Route a line from the purge station's venturi to the vent outlet, behind the gas panel of our cabinet. It carries nitrogen with some silane or ammonia, 70 standard L/min or more, and up to 10 bar if the scrubber's line is blocked.

Zero is the floor of the venturi's socket: 9.6 mm bore, 2 mm deep, opening to the front. The outlet tube, 9.53 x 0.9 mm, begins 200 mm left, 117.5 mm back and 76.2 mm down, and runs on to the left. That last joint is closed inside the cabinet with an orbital weld head.

Keep clear of these:

- the panel's back, 41.5 mm in front of zero
- two valve actuators, 44 mm across, at zero's height and 45 mm to either side, which reach back to 8.5 mm in front of zero
- the station's stand, whose front left corner is 23 mm left and 16.5 mm back

Joints must leak less than 1 × 10⁻⁹ mbar·L/s of helium. 300 a year.

One bent tube does this with a weld only at each end; elbows would add two welds to every corner. It is electropolished seamless 316L, 9.53 x 0.9 mm, to match the outlet tube. At 70 L/min the gas moves at about 25 m/s in the 7.7 mm bore.

The route has three bends:

1. Forward 26.5 mm, then 90° down. The drop passes between the two actuators with 18 mm free on each side, and 10 mm from the panel.
2. At the outlet's height, 90° into a level diagonal to the rear left. This passes the stand's corner by about 10 mm.
3. A last turn of 44° brings the tube into line with the outlet.

All bends have a 19 mm radius, about twice the tube's diameter, so one bending tool serves. The first bend still leaves 5.5 mm of straight tube outside the venturi's socket. Some 42 mm of straight tube before the last joint gives the orbital head something to clamp. Hoop stress at 10 bar is only 1 × 3.9 / 0.9 = 4.3 N/mm².

The part in CadQuery (millimetres):

```python
"""Vent line."""

import cadquery as cq

FOOT_H = 30
BOTTOM = FOOT_H
ENTRY_Y = 256
TUBE_D = 9.53
TUBE_WALL = 0.9
SOCKET = 2
MALE_L = 15.7
GAUGE_GLAND = 32
LONG_GLAND = 42
SHORT_GLAND = 22
GASKET_T = 0.7
ADAPTER_HEX = 10
BRANCH_DROP = 37.3
VENT_R = 19
PURGE_JOINT_Y = 113
TRANSDUCER_L = 48
BLOCK = 27
BLOCK_STOP = BLOCK / 2 - SOCKET  # where a tube ends in a block
BODY_END_Z = -11
HEAD_TOP = 69.5
REG_H = 40
GAUGE_BLOCK_H = 24
NECK_L = 28
HEADER_Z = BOTTOM + 488
TOP_SEAL_Z = HEADER_Z - BRANCH_DROP - GASKET_T  # each seal level is the bead of its gland
GAUGE_Z = TOP_SEAL_Z - GAUGE_GLAND + SOCKET - GAUGE_BLOCK_H / 2
REG_Z = GAUGE_Z - GAUGE_BLOCK_H / 2 - NECK_L - REG_H / 2
MID_SEAL_Z = REG_Z - REG_H / 2 - ADAPTER_HEX - MALE_L - GASKET_T
VALVE_Z = MID_SEAL_Z - LONG_GLAND + SOCKET - HEAD_TOP
LOW_SEAL_Z = VALVE_Z + BODY_END_Z - ADAPTER_HEX + SOCKET - SHORT_GLAND
PURGE_Z = LOW_SEAL_Z - GASKET_T - MALE_L - BLOCK / 2
VENT_VALVE_Y = PURGE_JOINT_Y + TRANSDUCER_L + BLOCK_STOP
VENTURI_X = 90
VENT_Y = 112
VENT_Z = 75
VENT_TURN_X = -60
VENT_JOINT_X = -110
VENTURI_END = 36
VENT_JOINT_Y = VENT_VALVE_Y - VENTURI_END + SOCKET
VENT_WAY = [(0, 0, 0), *[(x - VENTURI_X, y - VENT_JOINT_Y, z - PURGE_Z) for x, y, z in (
    (VENTURI_X, VENT_Y, PURGE_Z), (VENTURI_X, VENT_Y, VENT_Z), (VENT_TURN_X, ENTRY_Y, VENT_Z), (VENT_JOINT_X, ENTRY_Y, VENT_Z))]]
corners = VENT_WAY
d = TUBE_D
radius = VENT_R

path = cq.Wire.makePolygon([cq.Vector(*p) for p in corners]).fillet(radius)
tube = (
    cq.Workplane("XZ", origin=corners[0])
    .circle(d / 2)
    .circle(d / 2 - TUBE_WALL)
    .sweep(cq.Workplane(obj=path))
)

result = tube
```
